The last pinion before a micro servo's output works hardest: with 0.20 N m on it at stall, it drives a 31-tooth hardened gear of module 0.3, 20° and shift -0.43 at 6.2 mm centres. It turns on a fixed, hardened 1.5 mm pin in grease, and takes its torque from a 1.6 mm thick wheel fixed round its lower end. With that end as zero, the driven gear occupies 2.25 to 5.25 mm, and the pin's upper boss begins at 5.4 mm. Each servo has one, so 20,000 are made a year.

At a working radius of 1.51 mm, 0.20 N m presses on the teeth with about 130 N, friction included. Over the 3 mm face, 130 / (3 x 0.3) = 144 MPa, and a form factor of 3 makes that about 430 MPa. Case-hardened 16MnCr5 gives the teeth a hard skin for wear and a tough core for jolts from the horn.

Ten teeth with a shift of +0.6 have a root of 2.61 mm, which leaves 0.56 mm of metal round the 1.5 mm bore. Eight teeth with a similar shift would leave less than half of that.

The pinion is 5.35 mm long. Its lowest 1.6 mm is turned down to 3.3 mm, and the shortened teeth key into the wheel over its whole thickness. Above them 3.75 mm of full teeth, 3.9 mm across, cover the driven gear at both ends. The bore is brought to size after pressing.

The model, in build123d:

```python
"""Fourth pinion."""

from collections import namedtuple
from math import acos, cos, degrees, pi, radians, sin, tan
from build123d import *

MODULE = 0.3
PRESSURE_ANGLE, BACKLASH = 20, 0.01  # off each gear; the shifts give the two fast meshes as much again
Gear = namedtuple("Gear", "teeth shift tip_d")
PINIONS = [Gear(7, 0.55, 2.93), Gear(8, 0.55, 3.25), Gear(10, 0.6, 3.9), Gear(11, 0.75, 4.26), Gear(10, 0.6, 3.9)]
FACES = [0.7, 0.9, 1.2, 1.6, 3]
WHEEL_Z = [16.55, 17.6, 18.85, 20.4, 22.65]
PINION_TOP = {1: 18.7, 2: 20.35, 3: 22.3, 4: 25.75}
STUB_D = {1: 2.6, 2: 3.3, 3: 3.7, 4: 3.3}  # a pinion's teeth, turned down, key it into its wheel
STUB_SHORT = {1: 0, 2: 0, 3: 0.3, 4: 0}  # how far above its wheel's lower face each pinion begins; this one is flush
BREAK = 0.1
MAIN_PIN_D = 1.5
SHORT_PIN_D = 1
SPINDLE_D = 2
MOTOR_SHAFT_D = 1
PINION_Z = {stage: WHEEL_Z[stage - 1] + short for stage, short in STUB_SHORT.items()}
PINION_BORE_D = [MOTOR_SHAFT_D, SHORT_PIN_D, MAIN_PIN_D, SPINDLE_D, MAIN_PIN_D]


def polar(radius, angle):
    return radius * cos(angle), radius * sin(angle)


def toothed(gear, outside_d=None):
    """The outline of an involute gear, with a tooth on +X."""
    alpha, step = radians(PRESSURE_ANGLE), 2 * pi / gear.teeth
    pitch_r, tip = MODULE * gear.teeth / 2, (outside_d or gear.tip_d) / 2
    base, root = pitch_r * cos(alpha), pitch_r + MODULE * (gear.shift - 1.25)
    foot, thick = max(root, base), MODULE * (pi / 2 + 2 * gear.shift * tan(alpha)) - BACKLASH

    def flank(side, radius, middle=0):
        roll = acos(min(1, base / radius))
        return polar(radius, middle + side * (thick / (2 * pitch_r) + tan(alpha) - alpha - tan(roll) + roll))

    with BuildLine(mode=Mode.PRIVATE) as tooth:
        for side in (-1, 1):
            points = [flank(side, foot + (tip - foot) * (k / 4) ** 2) for k in range(5)]
            ThreePointArc(*points[:3])
            ThreePointArc(*points[2:])
            if foot > root:
                Line(flank(side, root), flank(side, foot))
        ThreePointArc(flank(-1, tip), (tip, 0), flank(1, tip))
        ThreePointArc(flank(1, root), polar(root, step / 2), flank(-1, root, step))
    with BuildSketch(mode=Mode.PRIVATE) as outline:
        make_face([edge.rotate(Axis.Z, degrees(k * step)) for k in range(gear.teeth) for edge in tooth.edges()])
    return outline.sketch


stage = 4

shoulder = FACES[stage - 1] - STUB_SHORT[stage]
with BuildPart() as part:
    with BuildSketch():
        add(toothed(PINIONS[stage]))
    extrude(amount=PINION_TOP[stage] - PINION_Z[stage])
    with BuildSketch(Plane.XZ):
        stub_r, outside = STUB_D[stage] / 2, PINIONS[stage].tip_d
        Polygon((stub_r - BREAK, 0), (outside, 0), (outside, shoulder), (stub_r, shoulder), (stub_r, BREAK), align=None)
    revolve(axis=Axis.Z, mode=Mode.SUBTRACT)
    Hole(PINION_BORE_D[stage] / 2)

result = part.part
```
